Please close off the front of a microscope's focus guide, so that dust and fingers stay away from its ball tracks. Take the guide's lower end as height 0 and its front face as depth 0.

- **Guide:** 50 mm wide, 12 mm deep, 124 mm tall, front corners chamfered 0.8 mm. M2 threads in both side faces, 8.5 mm behind the front, at heights 5 and 119.
- **Slide:** 21 mm wide, standing 2 mm proud of the front. It sweeps heights 3.5 to 111.5 and carries a 46 mm wide bracket on its face.
- **Ball tracks:** in fixed races on both sides of the slide, from 11.7 mm off the middle outward, at heights 25.5 to 89.5. The bracket hides them, except for the lowest 4 mm when the slide is fully up and the top 6 mm when it is fully down.
- **Hand rings:** they turn beside the guide about an axis 26 mm behind the front at height 60. They reach 31.5 mm in radius and come within 1.5 mm of the side faces. One carries a thumb screw, whose head sweeps out to 43.5 mm in radius and passes 1.3 mm from the side face.
- **Above:** another panel starts 0.4 mm over the guide.

It carries no load but is wiped with ethanol. Yearly need: 4,000.

Two gaps decide the thickness: 2 mm under the moving bracket and 1.3 mm beside the hand ring's thumb screw. Sheet of 1 mm leaves 1 mm and 0.3 mm. I use DC01 steel, laser-cut, bent into a U and painted black.

The U wraps the guide's 50 mm width, and its flanges reach back over the full 12 mm depth. The inside bend radius is 1 mm. The guide's 0.8 mm chamfers miss clearing it by 0.02 mm at their edges, which the thin sheet takes up.

A window 22 mm wide lets the slide through with 0.5 mm each side. Its edges overlap the races by 0.7 mm, where a 24 mm window would leave 0.3 mm of each race bare. It ends 0.5 mm above the slide's highest point and is open at the bottom, so a 12 mm bridge at the top ties the two sides together.

The cover alone doesn't keep fingers and dust out at the ends of the travel. The window then stands open below or above the bracket, 22 mm wide and 28.5 mm tall, and the ball tracks face into the space behind it, so a finger can still touch 4 to 6 mm of them. An even narrower window can't cure this, as the slide needs 21 mm.

I therefore ask the slide's designer to add folding bellows of polyester film, 21 mm wide, from each end of the slide to the same end of the guide. The lower one has to stretch to 33.5 mm and fold into 3.5 mm, and the upper one has to stretch to 42.5 mm: eight leaves each, 6 mm deep and 0.2 mm thick, reach up to 48 mm and stack to 1.6 mm. The window leaves them 0.5 mm each side, and fine dust can still drift in through these gaps. Until the bellows are fitted, the tracks stay within a finger's reach.

Four 2.4 mm holes match the side threads. Their screw heads sit above and below the rings' sweep, and the holes are more than 6 mm from the bends, so bending doesn't pull them out of round.

The model, in FreeCAD:

```python
"""Lower cover.

Z points up and X forward. The guide's lower end is at z = 75, its front face
at x = -99 and its back, the seat, at x = -111.
"""

import FreeCAD as App
import Part
from FreeCAD import Vector

ARM_HALF = 25
COLUMN_FRONT = -99
SEAT_X = -111
GUIDE_TOP = 199
GUIDE_DEPTH = 6
GUIDE_FLOOR = COLUMN_FRONT - GUIDE_DEPTH
COVER_T, COVER_SCREW_X, COVER_LOW, COVER_WINDOW = 1, -107.5, 76, (11, 187)
LOWER_SCREW_Z = (80, 194)
SLIDE_T = 8
SLIDE_FRONT = GUIDE_FLOOR + SLIDE_T


def block(x0, x1, y0, y1, z0, z1):
    return Part.makeBox(x1 - x0, y1 - y0, z1 - z0, Vector(x0, y0, z0))


def rounded_block(front, half, z0, z1, r):
    """A block from the seat to the front, with its two upright front edges rounded."""
    solid = block(SEAT_X, front, -half, half, z0, z1)
    edges = [e for e in solid.Edges
             if abs(e.CenterOfMass.x - front) < 1e-3 and abs(abs(e.CenterOfMass.y) - half) < 1e-3]
    return solid.makeFillet(r, edges)


def cover(z0, z1, screw_z):
    t, web = COVER_T, COLUMN_FRONT
    outside = rounded_block(web + t, ARM_HALF + t, z0, z1, 2 * t)
    inside = rounded_block(web, ARM_HALF, z0, z1, t)
    shell = outside.cut(inside)
    # Each screw hole goes through both side walls
    reach = ARM_HALF + 2 * t
    drills = [Part.makeCylinder(2.4 / 2, 2 * reach, Vector(COVER_SCREW_X, -reach, z), Vector(0, 1, 0))
              for z in screw_z]
    return shell.cut(drills)


half, top = COVER_WINDOW
p = cover(COVER_LOW, GUIDE_TOP, LOWER_SCREW_Z)
# The window's edges overlap the ball races, which begin 11.7 mm from the middle
p = p.cut(block(COLUMN_FRONT, SLIDE_FRONT, -half, half, COVER_LOW, top))

result = p.removeSplitter()
Part.show(result)
```
